When a drone's arms are folded for the road, something has to hold each one to the frame so that it can't swing.

The arm is a carbon tube, 40 mm across. Take its folded axis as the datum. It arrives sideways, moving toward the frame. The frame's flat face is parallel to the axis and 70 mm beyond it. That face has two M4 threads, in a line square to the tube, 36 and 55 mm to one side of the axis: above it for the front arms, below it for the rear ones. They are 144 mm along the arm from its hinge. The motor, rotor and controller, about 3 kg together, sit 745 mm from the hinge.

A person pushes the arm in and pulls it out by hand, several times a day, without tools and without marking the tube. It must hold on a rough track, in frost and in summer heat, with dust and fertiliser on it. One design should serve all four arms: 80,000 a year.

A snap ring that springs open needs no moving parts. I mould it in hard TPU, 72 Shore D, which bends many times without cracking and doesn't scratch carbon.

The ring is 24 mm wide with a 5.8 mm wall and a bore of 40.4 mm at its faces. Its gap is about 35 mm, so a 40 mm tube must spread each side by some 2.4 mm to pass. Two 4 mm lips flare to about 44 mm and lead the tube in.

The threads lie to one side of the axis, so a 4 mm foot runs along the frame's face past both, and two slim struts tie it to the ring. Everything is symmetrical about the middle of its width, with 0.6° of draft each way, so one mould serves left and right. The two 4.5 mm screw holes lie across the mould's opening, and drilling them in a jig saves slides.

The clip alone doesn't hold the arm on a rough track. A sideways jolt of 1 g pulls at it with 3 × 9.8 × 745 / 144, about 150 N. I estimate that the ring lets go at 20 to 40 N. A tighter ring wouldn't cure that, for the foot would then fail: the pull acts 36 mm from the nearer screw, and 150 × 36 N mm on a section of 24 × 4² / 6 = 64 mm³ makes 84 MPa, where this TPU yields at roughly 25. So each arm also gets a 25 mm webbing strap with a cam buckle, drawn snug by hand round the tube and the frame's side beam, on the motor's side of the clip. At the rear, the middle beam meets the side beam right beside the clip, so there the strap passes through the 30 mm or so between the middle beam and the load cell, and under the cell's thin lead, which it would otherwise pinch. On the right it runs between the side beam and the power cable, clear of the cable's clips. Before flight it's buckled tight round the beam alone, with the buckle on the outer face. That takes about 170 mm of strap, where tube and beam together take 350, so the spare end grows by 180 mm. With the 100 mm or so that the hand pulls on, it could reach a rotor, whose tips pass some 200 mm away. So the end is rolled up and held in an elastic loop sewn to the strap. The strap is bought, and the program below draws only the clip.

The strap takes the jolts away from the frame, and the clip keeps the arm in place while it goes on. A jolt toward the frame presses the tube into the ring, and the two struts carry about 80 N each. I estimate that a strut with both ends held buckles at 4π² × 150 MPa × 128 mm⁴ / (47 mm)², about 340 N, even in summer heat. A strap pulled hard would add to that load, so snug is enough.

CAD program (OpenSCAD, mm):

```openscad
// Arm clip.

$fn = 180;
eps = 0.01;

CLEAR_4 = 4.5;  // ISO 273 medium
HINGE_X = 235;
ARM_OFFSET = 20;
TUBE_D = 40;
FRAME_HALF = 185;

CLIP_SCREWS = [36, 55];
CLIP_REACH = HINGE_X + ARM_OFFSET - FRAME_HALF;
CLIP_FOOT = 4;
CLIP_W = 24;
DRAFT = 0.6;

foot = CLIP_FOOT - CLIP_REACH;
high = CLIP_W / 2;

// Heights of the sections, and how far each is drawn in by the draft.
// Bodies narrow away from the middle plane, cutters narrow toward it.
BODY = [for (z = [-high, 0, high]) [z, abs(z) * tan(DRAFT)]];
CUT = [for (z = [-high - eps, 0, high + eps]) [z, (high - abs(z)) * tan(DRAFT)]];

// The points of one corner b, between a and c, rounded by r and drawn in by inset.
function corner(a, b, c, r, inset) =
    let (
        u = b - a,
        v = c - b,
        start = atan2(u.y, u.x),
        turn = atan2(u.x * v.y - u.y * v.x, u * v),
        middle = start + turn / 2 + 90,
        miter = [cos(middle), sin(middle)] / cos(turn / 2),
        side = sign(turn),
        steps = max(2, ceil($fn * abs(turn) / 360))
    )
    r == 0
        ? [b + inset * miter]
        : [for (i = [0 : steps])
            let (angle = start - 90 + turn * i / steps)
            b + side * r * miter + (side * r - inset) * [cos(angle), sin(angle)]];

// A polygon with rounded corners, listed counterclockwise.
function outline(corners, radius, inset) =
    let (n = len(corners))
    [for (i = [0 : n - 1])
        each corner(corners[(i + n - 1) % n], corners[i], corners[(i + 1) % n], radius, inset)];

// A drafted prism through the given sections.
module pad(corners, sections, radius = 0) {
    $fn = 48;
    rings = [for (s = sections) outline(corners, radius, s[1])];
    n = len(rings[0]);
    last = len(sections) - 1;
    polyhedron(
        points = [for (k = [0 : last]) for (p = rings[k]) [p.x, p.y, sections[k][0]]],
        faces = [
            [for (i = [0 : n - 1]) i],
            [for (i = [n - 1 : -1 : 0]) last * n + i],
            for (k = [0 : last - 1]) for (i = [0 : n - 1])
                let (j = (i + 1) % n, low = k * n, top = low + n)
                each [
                    [low + i, top + i, top + j],
                    [low + i, top + j, low + j]
                ]
        ],
        convexity = 6
    );
}

// A drafted round boss or cored hole, d across at its widest section.
module post(d, sections) {
    rotate_extrude()
        polygon([
            [0, sections[0][0]],
            for (s = sections) [d / 2 - s[1], s[0]],
            [0, sections[len(sections) - 1][0]]
        ]);
}

module arm_clip() {  // hard TPU, 72 Shore D; a strap beside it takes the jolts of the road
    difference() {
        union() {
            post(TUBE_D + 12, BODY);
            pad([
                [-CLIP_REACH, 6], [-20, -12], [-19, -8], [foot, 9], [foot, 19],
                [-12, 15], [-12, 19], [foot, 23], [foot, 63], [-CLIP_REACH, 63]
            ], BODY, 0.8);
            for (s = [0, 1])  // lips that lead the arm in
                mirror([0, s, 0])
                    pad([[8, 17], [26, 22], [25, 26], [7, 21]], BODY, 1.5);
        }
        post(TUBE_D + 0.4, CUT);
        pad([[0, -14.9], [30, -23.3], [30, 23.3], [0, 14.9]], CUT);
        for (y = CLIP_SCREWS)
            translate([foot + eps, y, 0])
                rotate([0, -90, 0])
                    cylinder(d = CLEAR_4, h = CLIP_FOOT + 1);
    }
}

arm_clip();
```
